This part carries everything but the display inside a 3 kg ultrasound generator, earths its mains fittings and lets cooling air in from below. 1,500 a year.

Datum (x,y,z): centreline, front edge, bench; mm.

Hood: 189 wide inside, sides leaning in 0.6°; two bosses for 3.5 screws end at z40, (±70,18); its side hooks need an upright edge 92.6–93.8 out, top z26, y120–280. Its rear wall's inner face passes y374.8 at z12, leaning forward 3°; its front wall's passes y6.4 at z40, leaning back 30°.

Floor, underside z12: feet M4 (±72,68/320); board M3 (18/84,135/215/295); supply M3 (-39,167.5/222.5); earth stud M4 (-70,290); cable posts, 3.5 screws, (0/-20,256), (-25,133), (82,308).

Rear, seen from behind, (across,up) from z12: hood M4 (±83,24/128); inlet 27.6x31.6 (48,42), M3 ±20; switch 13x19.2 (48,100); 60 fan (-42,100), 5.5 screws 50 square; socket 17, side flats 15.5, (-40,36); data ports 17x14 (12,74/98/122), M3 ±14.

One earthed piece has to link the hood's front bosses, the floor and a leaning rear wall. Steel DC01, 1.2 mm thick, laser cut and bent, does this without a mould, and all openings are cut in the flat.

The profile runs from a shelf at z40 down a chin to the floor and up the rear wall, which is 146 mm high. Every bend has the same 1.2 mm inside radius. Side flanges rise to z26: they stiffen the floor and give the hood's hooks their edge. At 187.6 mm wide, shelf and flanges clear the hood. The rear wall is cut to 182.8 mm, as the hood has narrowed to 185.9 mm at that wall's top.

Holes of 5.4 and 4.2 mm take pressed-in M4 nuts and M3 standoffs, since 1.2 mm of sheet is too thin for a good thread. The shelf's holes are slots, 7 x 4.5, to take up play front to back.

Air enters by 21 floor slots, 4 x 36 mm, with over twice the area of the fan's grille. Slots, grille and port openings are chamfered 0.3 mm where hands meet them.

CAD program (build123d, mm):

```python
"""Chassis."""

from math import cos, radians, tan
from build123d import *

CUT = Mode.SUBTRACT
CASE_L = 378
WALL = 3
SKIRT_Z = 8
DECK_Z = 170
REAR_LEAN = 3
BOSSES = [(-70, 18), (70, 18)]
FLOOR_Z = 12
CHIN_Y = 53
FEET = [(x, y) for x in (-72, 72) for y in (68, 320)]
SHEET, BEND_R, CHASSIS_W, SHELF_Y, SHELF_Z, REAR_H = 1.2, 1.2, 187.6, 8, 40, 146
FLANGE_H, FLANGE_Y = 14, (60, 366)
BOARD_AT = (51, 215)
BOARD_HOLES = [(x, y) for x in (-33, 33) for y in (-80, 0, 80)]
SUPPLY_AT = (-39, 195)
SUPPLY_HOLES = [(0, -27.5), (0, 27.5)]
STUD_AT = (-70, 290)
COVER_SCREWS = [(u, v) for u in (-83, 83) for v in (24, 128)]
INLET_AT = (48, 42)
INLET_CUT = (27.6, 31.6)
INLET_PITCH = 40
SWITCH_AT = (48, 100)
SWITCH_CUT = (13, 19.2)
FAN_AT = (-42, 100)
FAN_PITCH = 50
SOCKET_AT = (-40, 36)
SOCKET_D = 17
SOCKET_AF = 15.5
DATA_PITCH = 28
DATA_CUT = (17, 14)
DATA = {"USB-A": ((12, 122), (12.5, 5.1)), "USB-B": ((12, 98), (8.5, 7.8)), "Ethernet": ((12, 74), (11.9, 8.4))}  # place, mouth
TIE_POSTS = [(0, 256), (-25, 133), (82, 308), (-20, 256)]
VENT_W, VENT_PITCH, VENTS, EDGE_BREAK = 4, 7, 21, 0.3
REAR_Y = CASE_L - WALL / cos(radians(REAR_LEAN)) - (FLOOR_Z - SKIRT_Z) * tan(radians(REAR_LEAN))
REAR = Pos(0, REAR_Y, FLOOR_Z) * Rot(0, 0, 180) * Rot(90 - REAR_LEAN, 0, 0)


def at(place, x=0, y=0, z=0):
    return [round(v, 3) for v in (place * Pos(x, y, z)).position]


def floor_vents():
    with BuildSketch() as vents, Locations((0, 103)), GridLocations(VENT_PITCH, 1, VENTS, 1):
        SlotOverall(36, VENT_W, rotation=90)
    return vents.sketch


def floor_cutouts():
    with BuildSketch() as holes:
        for d, places in ((5.4, FEET), (4, [STUD_AT, *TIE_POSTS]), (4.2, [at(Pos(*BOARD_AT), *p)[:2] for p in BOARD_HOLES]), (3.4, [at(Pos(*SUPPLY_AT), *p)[:2] for p in SUPPLY_HOLES])):
            with Locations(*map(tuple, places)):
                Circle(d / 2)
        add(floor_vents())
    return holes.sketch


def shelf_cutouts():
    with BuildSketch() as holes, Locations(*BOSSES):
        SlotOverall(7, 4.5, rotation=90)
    return holes.sketch


def rear_openings():
    """The cut-outs that no flange covers: the mouths of the data sockets, and the fan's grille."""
    with BuildSketch() as holes:
        with Locations(*[place for place, _ in DATA.values()]):
            RectangleRounded(*DATA_CUT, 1)
        for k, length in enumerate((22, 40, 50, 54, 54, 50, 40, 22)):
            with Locations(FAN_AT), Locations((0, (k - 3.5) * VENT_PITCH)):
                SlotOverall(length, VENT_W)
    return holes.sketch


def rear_cutouts():
    with BuildSketch() as holes:
        with Locations(SOCKET_AT):  # two flats keep the socket from turning
            Circle(SOCKET_D / 2 + 0.1)
            Rectangle(SOCKET_AF + 0.2, 2 * SOCKET_D, mode=Mode.INTERSECT)
        with Locations(*COVER_SCREWS):
            Circle(2.7)
        with Locations(INLET_AT):
            RectangleRounded(*INLET_CUT, 1)
            with GridLocations(INLET_PITCH, 1, 2, 1):
                Circle(2.1)
        with Locations(SWITCH_AT):
            Rectangle(*SWITCH_CUT)
        with Locations(*[place for place, _ in DATA.values()]), GridLocations(DATA_PITCH, 1, 2, 1):
            Circle(1.7)
        with Locations(FAN_AT), GridLocations(FAN_PITCH, FAN_PITCH, 2, 2):
            Circle(2.9)
        add(rear_openings())
    return holes.sketch


mid, flat = SHEET / 2, CHASSIS_W / 2 - BEND_R - SHEET
with BuildPart() as chassis:
    with BuildSketch(Plane.YZ):
        with BuildLine():
            heel = at(REAR, 0, mid * tan(radians(45 + REAR_LEAN / 2)), -mid)[1]
            FilletPolyline((SHELF_Y, SHELF_Z - mid), (CHIN_Y + mid, SHELF_Z - mid), (CHIN_Y + mid, FLOOR_Z + mid), (heel, FLOOR_Z + mid), tuple((REAR * Pos(0, REAR_H, -mid)).position)[1:], radius=BEND_R + mid)
        trace(line_width=SHEET)
    extrude(amount=CHASSIS_W / 2, both=True)
    with Locations(*[(s * (flat + 5), FLANGE_Y[0] - 2, 0) for s in (-1, 1)]):
        Box(10, CASE_L, DECK_Z, align=(Align.CENTER, Align.MIN, Align.MIN), mode=CUT)
    with BuildSketch(Plane.XZ.offset(-FLANGE_Y[0])):
        with BuildLine():
            side = CHASSIS_W / 2 - mid
            FilletPolyline((-side, FLOOR_Z + FLANGE_H), (-side, FLOOR_Z + mid), (side, FLOOR_Z + mid), (side, FLOOR_Z + FLANGE_H), radius=BEND_R + mid)
        trace(line_width=SHEET)
    extrude(amount=FLANGE_Y[0] - FLANGE_Y[1])
    extrude(floor_cutouts() + shelf_cutouts(), SHELF_Z, dir=(0, 0, 1), mode=CUT)
    extrude(REAR * rear_cutouts(), 2 * SHEET, both=True, mode=CUT)
    rims = [e.center() for openings in (Pos(0, 0, FLOOR_Z) * floor_vents(), REAR * rear_openings()) for e in openings.edges()]  # the cut edges that a hand meets
    chamfer([e for e in chassis.edges() if e.center() in rims], EDGE_BREAK)

result = chassis.part
```
